- Needed: 20,000 a year, four in each small drone.
- Job: sits between a motor and the flat plate it hangs from, and lowers the propeller by 1 mm.
- Motor side: a flat aluminium base of 12.6 mm diameter with four M2 threads on a 9 mm circle. Four scallops between the threads and a 5.4 mm bore in the middle leave some 50 mm² of face.
- In the middle, a retaining clip of 4 mm diameter turns with the shaft. It lies within 0.8 mm of the motor's face and must not touch.
- Plate side: a round pad of 15.4 mm diameter with the same four holes.
- Load: four M2 screws clamp it with about 500 N each. Motor torque is 0.03 N m at most.
- No carbon sheet can be had.

This is a flat disc in pure compression. Four screws put about 2,000 N on some 50 mm² of the motor's base, or 40 MPa. Phenolic laminate bears several times that flatwise, is light and holds its thickness, so nothing dearer is needed. It is routed from 1 mm sheet taped to the spoil board, which gives the height directly.

The 5 mm bore leaves 0.5 mm round the spinning clip, and the 1 mm thickness holds the clip's full height. The disc is 13.4 mm across: larger than the motor's base, so that the whole face is supported, and smaller than the pad, so that no edge stands out. Four 2.2 mm holes clear the M2 screws.

The part in OpenSCAD (millimetres):

```openscad
// Motor spacer.

$fn = 96;

M2_CLEAR = 2.2;
MOTOR_PCD = 9;
SPACER_R = 6.7;
SPACER_T = 1;
SPACER_HOLE_D = 5;

module cross(pitch_circle) {
    for (k = [0:3])
        rotate(k * 90)
            translate([pitch_circle / 2, 0])
                children();
}

module spacer() {
    linear_extrude(SPACER_T)
        difference() {
            circle(SPACER_R);
            circle(d = SPACER_HOLE_D);
            cross(MOTOR_PCD)
                circle(d = M2_CLEAR);
        }
}

spacer();
```
